This part joins a mower's gear motor, its wheel axle and the chassis. Measure from the gearbox's face, outward along the axle.

The gearbox has a 22 mm pilot, 2.5 long, and four M3 threads on a 14 mm radius at 45°. The chassis offers a 43 mm socket whose mouth lies at 13 mm, with four screws for 4.2 mm threads at ±26 and ±20. A 42 x 2 O-ring must end up in the socket's 45.6 mm seat, between 8.2 and 11 mm, past a 20° cone. Two bearings, 25 x 37 x 7, start at 9.5 and 24.5 mm. A seal cap with a 42.2 mm bore slides over from outside.

The wheel pushes with up to 300 N at 52 mm, and the motor turns with 4 N·m at its peak. Splash water outside, dry inside. We need 16,000 a year.

With 300 N at 52 mm and bearings 15 mm apart, the outer one carries 300 × 39/15 = 780 N and the inner one 480 N. I want that in a stiff plastic and take PA6-GF30, injection moulded.

Both bearings share one 37.02 mm bore, and the gearbox's 22.02 mm seat is bored in the same set-up, so axle and motor shaft line up. About 2.4 mm of wall remains round the outer bearing. A 3 mm web carries the gearbox, with its four screws inserted from the axle's side.

The spigot is 42.6 mm across for the 43 mm socket. Just under the flange it grows to a 45.2 mm collar, which pushes the O-ring through the cone and into its seat. The flange is 64 x 52 and 3.5 thick, with 4.5 mm holes. Inside corners where other pieces seat have only a 0.4 mm radius. The one behind the inner bearing is drawn sharp: the ring's own corner may be as small as 0.3 mm, so the boring tool must leave less than that.

The model, in build123d:

```python
"""Motor mount."""

import math
from functools import cache
from build123d import *

SIDES = (1, -1)
DRAFT = 1
SEAT_R = 0.4
CLEAR = 4.5
GEARBOX_X, SOCKET_X = 133, 146
SPIGOT_D = 42.6
FLANGE_T = 3.5
GLAND_R = 22.8
GLAND_LEAD_IN = (2, 20)
FLANGE_SCREWS = [(a * 26, b * 20) for a in SIDES for b in SIDES]
GEARBOX_SCREW_R = 14
AXLE_BEARING, AXLE_BEARING_Z, AXLE_BEARING_SEAT = (25, 37, 7), (9.5, 24.5), 37.02  # 6805; the outer rings slide into one bore
GEARBOX_SEAT = 22.02
GEARBOX_SEAT_Z = (0.5, 3)


def slope(degrees):
    return math.tan(math.radians(degrees))


def oblong(x0, x1, y0, y1, r=0):
    return [(x0, y0, r), (x1, y0, r), (x1, y1, r), (x0, y1, r)]


def outline(corners, grow=0.0, z=0.0):
    """A closed wire through anticlockwise corners (x, y, radius), moved outward by grow."""
    bends = []
    for k, (x, y, r) in enumerate(corners):
        here = Vector(x, y, z)
        a = (here - Vector(*corners[k - 1][:2], z)).normalized()
        b = (Vector(*corners[(k + 1) % len(corners)][:2], z) - here).normalized()
        turn = math.atan2(a.cross(b).Z, a.dot(b))
        out = Vector(a.Y + b.Y, -a.X - b.X).normalized()
        tip = here + out * (grow / math.cos(turn / 2))
        if abs(turn) > 1e-6 and r:
            radius = max(r + grow * math.copysign(1, turn), 0.3)
            back = radius * math.tan(abs(turn) / 2)
            bends.append((tip - a * back, tip - out * math.copysign(radius / math.cos(turn / 2) - radius, turn), tip + b * back))
        elif abs(turn) > 1e-6:
            bends.append((tip,))
    edges = []
    for bend, after in zip(bends, bends[1:] + bends[:1]):
        edges += [Edge.make_three_point_arc(*bend)] if len(bend) == 3 else []
        edges.append(Edge.make_line(bend[-1], after[0]))
    return Wire(edges)


def prism(corners, z0, z1, grow=0.0, draft=0.0):
    """An outline drawn at z0 and raised or sunk to z1; it narrows on the way by the draft."""
    if not draft:
        return Solid.extrude(Face(outline(corners, grow, z0)), (0, 0, z1 - z0))
    return Solid.make_loft([outline(corners, grow, z0), outline(corners, grow - abs(z1 - z0) * slope(draft), z1)], ruled=True)


def profile(plane, points):
    """A face through these points of the plane; a third number is the radius of that corner."""
    if any(len(point) > 2 for point in points):
        return plane * Face(outline([(*point, 0)[:3] for point in points]))
    return Face(Wire.make_polygon([plane.from_local_coords(point) for point in points]))


def turned(points):
    """A half section (radius, z) turned about z."""
    return Solid.revolve(profile(Plane.XZ, points), 360, Axis.Z)


def inside_corners(part):
    """The edges in which two faces meet in a sharp inside corner."""
    first, corners = {}, []
    for face in part.faces():
        for edge in face.edges().filter_by(lambda edge: edge.length > 0.1):
            normal = face.normal_at(edge @ 0.5)
            if edge in first and normal.cross(edge % 0.5).dot(first[edge]) > 0.25:
                corners.append(edge)
            first[edge] = normal
    return corners


SOCKET_Z = SOCKET_X - GEARBOX_X
GLAND_Z = SOCKET_Z - GLAND_LEAD_IN[0]  # the outer end of the O-ring's seat
FLANGE = oblong(-32, 32, -26, 26, 6)
PILOT_R, PILOT_END = 21, AXLE_BEARING_Z[1] + AXLE_BEARING[2]


@cache
def make_motor_mount():
    """It holds the gearbox and both of the axle's bearings."""
    r, seat, pilot, top = SPIGOT_D / 2, AXLE_BEARING_SEAT / 2, GEARBOX_SEAT / 2, SOCKET_Z + FLANGE_T
    (lip, face), collar = GEARBOX_SEAT_Z, GLAND_R - 0.2
    with BuildPart() as mount:
        add(prism(FLANGE, SOCKET_Z, top, draft=DRAFT))
        add(turned([(0, 0), (r - 0.8, 0), (r - 0.15, 1.2), (r, GLAND_Z), (collar, GLAND_Z), (collar + 0.05, SOCKET_Z),  # the collar pushes the O-ring past the socket's lead-in
                    (PILOT_R, top), (PILOT_R - 0.15, PILOT_END - 0.5), (PILOT_R - 0.6, PILOT_END), (0, PILOT_END)]))
        fillet(inside_corners(mount.part), SEAT_R)
        add(turned([(0, 0), (pilot + 0.4, 0), (pilot, lip), (pilot, face), (17.2, face, SEAT_R), (17.4, AXLE_BEARING_Z[0]), (seat, AXLE_BEARING_Z[0]), (seat, PILOT_END - 1),
                    (seat + 0.5, PILOT_END), (0, PILOT_END)]), mode=Mode.SUBTRACT)
        with Locations(*FLANGE_SCREWS):
            Hole(CLEAR / 2)
        with PolarLocations(GEARBOX_SCREW_R, 4, 45):
            Hole(3.4 / 2)
    return mount.part


result = make_motor_mount()
```
